We need the push buttons for the top of a household robot, 50,000 sets a year. Measure x and y from the robot's centre, y forward, and heights from the floor.

Three tactile switches sit under (−30, 60), (0, 68) and (30, 60), and are pressed home at a height of 75.5. Above them a panel has round holes of 14.4 mm; its faces are at 80.1 and 82.0, and the buttons should end flush with it. Below the panel, a plate with 16 mm holes has its underside at 77.6. The deck under that has its top face at 76.6. It offers a seat 68.4 by 4.4 mm, centred on (0, 45), with its floor at 76.3, and can be cut away between the seat and the switches. A finger's press should move a button about half a millimetre. The buttons must not rattle or fall out, and one person fits them by hand.

Three loose caps would need guides and springs, and three fittings. I mould all three in one ABS piece: a bar glued into the seat, and a springy arm from it to each cap. Bar and arms are 1.25 mm thick, so they fit under the plate.

Each cap is 13.8 mm across at its foot and clears the panel by nearly 0.4 mm all round. It is hollow under a 1.5 mm top, and a 2.6 mm stem reaches down to 75.95, which leaves 0.45 mm of stroke.

The arms are 3 mm wide. The outer ones bend over only 6 mm. With the stem 13 mm from the bar, the full stroke takes about 0.8 N and stresses the root to about 14 MPa, which ABS stands for good. The middle arm bends over 14 mm and needs about 0.2 N, so the switches must supply most of the feel, and the middle key will be a little lighter.

The model, in CadQuery:

```python
"""Keys."""

import math
import cadquery as cq

PLATE_Z = 77.6
ISLAND_TOP = 82
KEYS, KEY_R = ((-30, 60), (0, 68), (30, 60)), 7
THIN = 1.5
DRAFT = 1
KEY_BAR = (-34, 34, 43, 47)
KEY_BAR_Z = 76.3
KEY_ARM = 3
KEY_STEM_Z = 75.95


def discs(r, z0, z1, chamfer=0):
    """A disc at each key, from z0 to z1, where its draft has made it narrower."""

    def drafted(z):
        return r - abs(z - z0) * math.tan(math.radians(DRAFT))

    profile = [(0, z0), (r, z0)]
    if chamfer:
        profile += [(drafted(z1 - chamfer), z1 - chamfer)]
    profile += [(drafted(z1) - chamfer, z1), (0, z1)]
    disc = cq.Workplane("XZ").polyline(profile).close().revolve(360, (0, 0), (0, 1)).val()
    return cq.Workplane("XY").pushPoints(KEYS).eachpoint(lambda loc: disc.moved(loc))


def make_keys():
    """Three caps, each on a springy arm of one bar, with a stem down to its switch."""
    x0, x1, y0, y1 = KEY_BAR
    thickness = PLATE_Z - 0.05 - KEY_BAR_Z
    body = (
        cq.Workplane("XY", origin=(x0, y0, KEY_BAR_Z))
        .box(x1 - x0, y1 - y0, thickness, centered=False)
        .edges("|Z")
        .fillet(1)
    )
    for x, y in KEYS:
        arm = cq.Workplane("XY", origin=(x - KEY_ARM / 2, y1, KEY_BAR_Z)).box(
            KEY_ARM, y - y1, thickness, centered=False
        )
        body = body.union(arm)

    return (
        body.union(discs(KEY_R - 0.1, KEY_BAR_Z, ISLAND_TOP, chamfer=0.3))
        .cut(discs(KEY_R - 1.5, KEY_BAR_Z, ISLAND_TOP - THIN))
        .union(discs(1.3, ISLAND_TOP - THIN, KEY_STEM_Z))
    )


result = make_keys()
```
